Design the screw that draws a jack's elbows together. Distances run from the face that presses on the thrust bearing, toward the far end.

- Bearing: 0 to 5.75 mm, 26 mm outside, 12 mm bore. It can only be fitted from the far end.
- Cross pin: centre at 20.6 mm, 12.5 mm hole, in which the screw turns.
- Nut: Tr 12 x 2, right hand, spanning 315.6 to 363.6 mm when closed and moving 196 mm toward the bearing.
- Stop sleeve: needs thread to grip from 107.6 to 119.6 mm.
- Stop washer: ISO 7089 M8, against the nut's closed position.
- Crank eye: a flat foot, 14 × 6 mm, joins the end behind the bearing face.

Pull is up to 21 kN, with 22.5 Nm of torque at the eye, of which about 21.2 Nm reaches the thread. The load must never run the screw back. Greased, exposed to damp; 200,000 a year.

At 21 kN the thread's 9.5 mm core carries 296 MPa in tension and 126 MPa in torsion, about 370 MPa combined. Cold work lifts 16MnCr5 to a yield near 600 MPa, so I head the screw cold, roll the thread and leave out hardening. That also keeps the end weldable for the eye and the tip soft enough to spin.

A flange 20 mm wide and 4 mm thick takes the bearing's push; it shears at 21000 / (π × 12 × 4) = 139 MPa. The journal is 12 mm thick and 40 mm long. The thread is no larger, so the bearing slides over it.

The thread is rolled on 10.85 mm and runs for 256 mm: the nut's length, its travel and the sleeve's grip. Between thread and journal the shank stays at 10.85 mm. The 8.2 mm tip passes through the washer and is spun out to 11.5 mm. A lead angle of 3.3° locks down to a friction of 0.056.

The model, in CadQuery:

```python
"""Lead screw. As set: the tip is spun over the stop washer. The far end points to -X, so the brief's distances are negative here."""

from math import cos, radians
import cadquery as cq

ARM = 150  # pivot to elbow
CLOSED = 6.5  # the arms' angle when closed
PIVOT_X = 15.5  # from the jack's middle to an arm's pivot
SIDE_PLAY = 0.3  # between painted walls
ELBOW_X = PIVOT_X + ARM * cos(radians(CLOSED))
EAR_R = 14.5
THREAD_D, LEAD, TURNS = 12, 2, 98  # right hand; at a lead angle of 3.3 degrees it locks down to a friction of 0.056
TRAVEL = LEAD * TURNS
BAR_D = 10.85  # holds the metal of the rolled Tr profile
JOURNAL_L = 40  # as thick as the thread
FLANGE_D, FLANGE_T = 20, 4
TIP_D, TIP_HEAD_D, TIP_HEAD_H = 8.2, 11.5, 2.2
WASHER_T = 1.6
SWAGE_L = 12
NUT_OUT = 14
NUT_IN = 34
SEAT_X = EAR_R + SIDE_PLAY  # from the pin to the bearing, which clears the ears
RACE_T, NEEDLE_D, BACKING_T = 1, 2, 2.75  # AS 1226, AXK 1226 and LS 1226; their bores are E12 or wider, and slip over the thread
BEARING_H = RACE_T + NEEDLE_D + BACKING_T
SCREW_X = ELBOW_X + SEAT_X + BEARING_H
THREAD_START = -(SCREW_X + ELBOW_X + NUT_OUT)
SLEEVE_START = THREAD_START + NUT_OUT + NUT_IN + TRAVEL
THREAD_END = SLEEVE_START + SWAGE_L


def screw_body(tip):
    """The screw before fitting, with a plain tip of that length; the flange bears on x = 0."""
    steps = [(TIP_D, THREAD_START - tip, THREAD_START), (THREAD_D, THREAD_START, THREAD_END),
             (BAR_D, THREAD_END, -JOURNAL_L), (THREAD_D, -JOURNAL_L, 0), (FLANGE_D, 0, FLANGE_T)]
    outline = [(x, d / 2) for d, *ends in steps for x in ends]
    return (
        cq.Workplane("XY")
        .polyline([(THREAD_START - tip, 0), *outline, (FLANGE_T, 0)])
        .close()
        .revolve(360, (0, 0, 0), (1, 0, 0))
    )


tip_head = (
    cq.Workplane("YZ", origin=(THREAD_START - WASHER_T, 0, 0))
    .circle(TIP_HEAD_D / 2)
    .extrude(-TIP_HEAD_H)
    .faces("<X")
    .edges()
    .fillet(TIP_HEAD_H / 2)
)

result = screw_body(WASHER_T).union(tip_head)
```
